A welding robot turns on its base, and its cables come up through the middle. I need the fixed tube that keeps them apart from the gears and the grease.

Take the underside of the base's deck as zero, up positive. The deck is 17 thick there, with a 55 bore, a faced ring 88 across underneath, and four M4 threads on a 72 circle. Above it a gear with a 58 bore spins round the tube. A 55 x 70 x 8 lip seal in the turntable rubs on the tube from 116 to 124, at up to 169°/s and ±167°. Grease fills the space below that seal and must not leak down through the deck. Two plastic liners, 50.1 outside and 66 long below their collars, are pressed in, one from each end. We build 1,500 a year.

The tube has to be a seal track, a grease barrier and a liner seat at once, so I turn it from C45 and drill the flange afterwards. The outside is 54.96, which slips into the deck's 55 bore, suits the seal and clears the spinning gear by 1.5 all round. Turning alone leaves a fine spiral there, which wears the lip and lets grease past it. So I leave 0.2 on the diameter from 114 to 126 and plunge-grind that track to the same 54.96, at Ra 0.2 to 0.8 µm.

It stands 130 above the deck's underside, 6 past the seal. With the 4 thick flange it is 134 long, so the two 66 liners fit with 2 between them. The bore is 50, which gives them 0.1 of grip.

The flange is 84 across, inside the 88 face, with four 4.5 holes. Grease is stopped by an O-ring of 1.5 cord in a groove 7 to 9 up, inside the deck's bore. The groove is 1.2 deep, so the cord is squeezed by a fifth and 1.3 of wall remains.

CAD program (CadQuery, mm):

```python
"""Cable sleeve."""

import cadquery as cq

LEAD = 0.5  # lead-in chamfer
PLAY = 0.04
CLEAR = {3: 3.4, 4: 4.5, 5: 5.5, 6: 6.6, 8: 9, 10: 11, 12: 13.5, 16: 18}  # ISO 273 medium, except M16, which has 17.5 there
DECK_Z = 44
SLEEVE_D = 55
SLEEVE_BORE = 50
SLEEVE_PCD = 72
J1_HUB_TOP = 168

SLEEVE_L = J1_HUB_TOP + 6 - DECK_Z

# the lip seal's track, z = 114 to 126, is plunge-ground to Ra 0.2 to 0.8
sleeve = (
    cq.Workplane("XY", origin=(0, 0, -4))
    .circle(84 / 2)
    .extrude(4)
    .faces("<Z").edges().chamfer(LEAD)
    .faces(">Z").workplane()
    .circle((SLEEVE_D - PLAY) / 2)
    .extrude(SLEEVE_L)
    .faces(">Z").workplane()
    .hole(SLEEVE_BORE)
    .faces(">Z").edges().chamfer(1)
    .faces("<Z").edges(cq.selectors.RadiusNthSelector(0)).chamfer(2)
)

groove = cq.Workplane("XY", origin=(0, 0, 7)).circle(SLEEVE_D / 2 + 1.2).circle(52.6 / 2).extrude(2)

result = (
    sleeve.cut(groove)
    .faces("<Z").workplane(origin=(0, 0, 0))
    .polarArray(SLEEVE_PCD / 2, 45, 360, 4)
    .hole(CLEAR[4])
)
```
